Compartment in which an autosampler's vial rack slides and is sampled from above. x rearward from the front face, y left from the middle, z from the bench, mm.
- Rack slides on z 150. Full, it weighs 17 N, centred at x 182, y −52; a needle adds 38 N, furthest at x 305.5, y −110.
- Window lining ends at x 11: inside y −142 to 76, top z 295. The bezel's sill, z 150, ends at x 1.5.
- Front support: z 148.5, x 24.5 to 38.5; M3 at x 31.5, y −131/60.
- Rear support: face x 398, M3 at y −28/20, z 140.
- A gantry sweeps over both sides at z 248, from x 90.
- A syringe drive fills x 354 to 398, y below −44.
- Rack guide: M3, x 62/180/305, y −52.25.
- At y 30: M10 port x 62; wash well M3 x 87/123, 8 mm fittings x 100/114.
- M5 x 0.5 sensor (333, 0), screwed into the floor.
- Solvent drips. 200 a year.

The rack needs a flat floor and the window needs clean sides, so the bay is one channel of 1.5 mm DC01, 218 mm wide inside, in line with the window's lining. Powder coat covers edges that solvent drips can reach.

The side walls stop at z 244, 4 mm under the gantry. Only the first 31 mm, ahead of the gantry, rises to the window's top. The floor runs forward to 0.4 mm behind the bezel, so the rack meets no step.

At the rear the full width ends at x 336, before the syringe drive. A tongue 75 mm wide goes on to the bulkhead and folds down 17 mm for two clinch nuts. The bay itself weighs 17 N and its rack guide 2 N, together centred at x 174, y −33. With rack and needle they load the tongue with (38 x 267 + 17 x 143 + 19 x 135)/360 = 42 N, which gives 42 x 62/(75 x 1.5²/6) = 93 MPa in bending. The furthest vials stand 107.5 mm off the tongue's middle, so it is twisted too, by at most 28 x 107.5 + 7 x 50 + 7 x 30 = 3570 Nmm, which gives 3 x 3570/(75 x 1.5²) = 63 MPa in shear. Together that is up to √(93² + 3 x 63²) = 143 MPa, and DC01 is sure to bear only 140 MPa: as drawn, the tongue may stay bent. The bay must be of HC260LA instead, in the same thickness and with the same folds; it yields at 240 MPa or more.

The two sill screws are countersunk. Port and fittings pass through 10.2 mm holes. The sensor's hole is tapped M5 x 0.5.

The part in build123d (millimetres):

```python
"""Bay."""

from build123d import *

UP = (0, 0, 1)
DOWN = (0, 0, -1)
REAR = (1, 0, 0)
LEFT = (0, 1, 0)
T, THICK = 1.5, 2  # the bay's sheet, bent at an inside radius of one thickness, and the bulkhead's
SEAM = 0.4
SCREW_X = [31.5 + 110 * i for i in range(5)]
CASE_HEAD = 5.6
CASE_HOLE = 3.6
M3_HOLE = 3.4
CLINCH_HOLE = 4.2
WINDOW_LEFT, WINDOW_RIGHT, WINDOW_TOP, REVEAL = 76, -142, 295, 11
BAY_Z = 150  # the window's sill
BAY_POST, BAY_WALL = 42, 244
LIP = 17
BULKHEAD_X = 398
BAY_END = 336
COLUMNS = 8
VIAL_PITCH = 16.5
FIRST_Y = 5.5
RACK_FRONT = 30
RACK_L = 292
RACK_EARS = 12
RACK_Y = FIRST_Y - (COLUMNS - 1) * VIAL_PITCH / 2
NEEDLE_X, NEEDLE_Y, HEAD_Z = 62, 30, 303
FERRULE_Z = (3, 6.5)
SYRINGE_X, SYRINGE_Y, SYRINGE_Z, SELECTOR_Z = 372, -120, 104, 96
LP_DEPTH = 7
WELL_STEP = 30
DRAIN_X = 8
WASTE_X = 22


def at(x, y, z, way):
    return Location(Plane((x, y, z), z_dir=way))


def behind(places, grip):
    """Where the nuts sit for screws that pass through so much metal."""
    return [place * Pos(0, 0, -grip) * Rot(180, 0, 0) for place in places]


HEAD = Pos(NEEDLE_X, NEEDLE_Y, HEAD_Z)
SYRINGE = Pos(SYRINGE_X, SYRINGE_Y, SYRINGE_Z) * Rot(0, 0, 90)  # ahead of the bulkhead, facing -y
BACK_X = BULKHEAD_X + THICK
PORT, WELL = (Pos(NEEDLE_X + step, NEEDLE_Y, BAY_Z) for step in (0, WELL_STEP))
WELL_PORTS = [at(x, 0, 0, DOWN) for x in (WASTE_X, DRAIN_X)]
LP_PORTS = [HEAD * Pos(0, 0, FERRULE_Z[1] + LP_DEPTH), SYRINGE * Pos(0, 0, SELECTOR_Z + 12), SYRINGE * at(0, 12, SELECTOR_Z, LEFT), *(WELL * port for port in WELL_PORTS)]
SILL_SCREWS = [at(SCREW_X[0], y, BAY_Z, UP) for y in (-131, 60)]
GUIDE_SCREWS = [at(x, RACK_Y, BAY_Z - T, DOWN) for x in (62, 180, 305)]
WELL_FIXINGS = [at(x, 0, 0, DOWN) for x in (-5, 31)]
WELL_SCREWS = [WELL * fixing * Pos(0, 0, T) for fixing in WELL_FIXINGS]
BAY_SCREWS = [at(BACK_X, y, BAY_Z - 10, REAR) for y in (-28, 20)]
RACK_SENSOR = at(RACK_FRONT + RACK_L + RACK_EARS - 1, 0, BAY_Z - 0.2, DOWN)  # it sees the rack only when that is fully in


def block(xs, ys, zs):
    return Pos(xs[0], ys[0], zs[0]) * Solid.make_box(xs[1] - xs[0], ys[1] - ys[0], zs[1] - zs[0])


def fold(plane, corners, start, end, t=T, r=None):
    """A folded strip whose outside runs anticlockwise through the corners."""
    outside = [Vector(corner) for corner in corners]
    normals = [Vector(UP).cross(b - a).normalized() for a, b in zip(outside, outside[1:])]
    inside = [corner + t * (a + b) for corner, a, b in zip(outside, [Vector(), *normals], [*normals, Vector()])]
    with BuildPart() as strip:
        with BuildSketch(plane.offset(start)) as side:
            Polygon(*outside, *inside[::-1], align=None)
            for bends, radius in ((outside[1:-1], (r or t) + t), (inside[1:-1], r or t)):
                fillet([side.vertices().sort_by_distance(bend)[0] for bend in bends], radius)
        extrude(amount=end - start, dir=plane.z_dir)
    return strip.part


def drills(places, d, depth=6):
    return [place * Pos(0, 0, -depth) * Solid.make_cylinder(d / 2, depth) for place in places]


def countersinks(places):
    return [place * turned([(CASE_HOLE / 2, -T - 1), (CASE_HOLE / 2, (CASE_HOLE - CASE_HEAD) / 2), (CASE_HEAD / 2, 0)]) for place in places]


def turned(outline, bore=0):
    """A round piece from its outline of (radius, z)."""
    with BuildPart() as piece:
        with BuildSketch(Plane.XZ):
            Polygon((bore / 2, outline[0][1]), *outline, (bore / 2, outline[-1][1]), align=None)
        revolve(axis=Axis.Z)
    return piece.part


left, right, under = WINDOW_LEFT + T, WINDOW_RIGHT - T, BAY_Z - T
with BuildPart() as bay:
    add(fold(Plane.YZ, [(right, WINDOW_TOP), (right, under), (left, under), (left, WINDOW_TOP)], REVEAL + SEAM, BAY_END))
    add(block((BAY_POST, BAY_END), (right, left), (BAY_WALL, WINDOW_TOP)), mode=Mode.SUBTRACT)
    add(block((T + SEAM, BAY_POST), (WINDOW_RIGHT + T, WINDOW_LEFT - T), (under, BAY_Z)))
    add(fold(Plane.XZ, [(BULKHEAD_X, BAY_Z - LIP), (BULKHEAD_X, BAY_Z), (BAY_END, BAY_Z)], -35, 40))
    add(countersinks(SILL_SCREWS) + drills(BAY_SCREWS, CLINCH_HOLE) + drills(GUIDE_SCREWS + WELL_SCREWS, M3_HOLE), mode=Mode.SUBTRACT)
    add(drills([PORT, *behind(LP_PORTS[3:], 0)], 10.2) + drills(behind([RACK_SENSOR], 0.2), 5), mode=Mode.SUBTRACT)

result = bay.part
```
